Please design the pin on which one end of a pool robot's handle turns; its head shows on the outside. Two per robot, 40,000 a year.

All sizes in mm from the floor of its socket, z outward. The socket is 3 deep and 13.4 in diameter, with two flats 10.6 apart. Behind it is a pilot hole for a 4.2 mm screw, 13 long. The handle's barrel, in ASA, turns between z = 6.7 and z = 30.5; its bore widens outward from 13.8 to 14.3. Outside the barrel lies a wave washer, 20.4 × 26, which gives its 15 N of friction load in a gap of 1.4.

The worst load is 100 N across the axis, at the middle of the barrel. The pin must not turn with the handle, or it would loosen its screw. It works in pool water and sun, ungreased.

The handle rubs on this pin without grease, so I choose acetal against the ASA barrel. Journal and head are one moulding. Plain acetal turns chalky and cracks in the sun, so it must be a black, UV-stabilised grade, and a copolymer, which bears pool water better than the homopolymer.

The journal tapers from 13.2 to 14 mm, following the barrel's bore with 0.3 to 0.4 mm of play. Two flats, 10.4 mm apart, stand in the socket and keep the pin from turning. 100 N acts 15.6 mm above the socket's mouth. There the flats meet the floor of the 8.6 mm well and leave only 0.9 mm of the 13.3 mm journal's wall on either side; a load square to the flats gives 11 MPa, and acetal yields at about 60.

The screw's head sits at the bottom of this well, on a 3 mm floor. So the short screw clamps plastic only where the socket supports it, and the well keeps the journal's wall thin.

The 27 mm head has its underside at z = 31.9, which sets the washer's 1.4 mm gap. A 20 mm step under the head centres the washer. A ring-shaped recess thins the head where it meets the journal.

The part in CadQuery (millimetres):

```python
"""Pivot knob. Head and journal in one; z = 0 stands in the seat."""

import cadquery as cq

CLEAR = {2.9: 3.3, 3.5: 3.9, 4: 4.4, 4.2: 4.6}
SEAT_U = 171.5
BARREL_U = 199
JOURNAL_D = 14
JOURNAL_END = 13.2
KNOB_FLAT = 5.2  # two flats keep the knob from turning in its seat
WAVE_BORE = 20.4
WAVE_GAP = 1.4
KNOB_D, KNOB_END = 27, 210

root, r = SEAT_U - 3, JOURNAL_D / 2
head, end = BARREL_U + WAVE_GAP - root, KNOB_END - root

knob = (
    cq.Workplane("XZ")
    .polyline([
        (4.7, end),
        (4.3, 3),
        (CLEAR[4.2] / 2, 3),
        (CLEAR[4.2] / 2, 0),
        (JOURNAL_END / 2 - 0.5, 0),
        (JOURNAL_END / 2, 0.5),
        (r, head),
        (r + 0.2, end - 4),
        (8.5, end - 4.4),
        (8.7, head - 0.9),
        (WAVE_BORE / 2 - 0.4, head - 0.9),
        (WAVE_BORE / 2 - 0.2, head),
        (KNOB_D / 2, head),
        (KNOB_D / 2 - 0.1, head + 3),
    ])
    .threePointArc((10.5, end - 1.8), (4.7, end))
    .close()
    .revolve(360, (0, 0, 0), (0, 1, 0))
)

flats = (
    cq.Workplane("XY")
    .pushPoints([(-KNOB_FLAT - 2, 0), (KNOB_FLAT + 2, 0)])
    .rect(4, JOURNAL_D)
    .extrude(3)
)

result = knob.cut(flats)
```
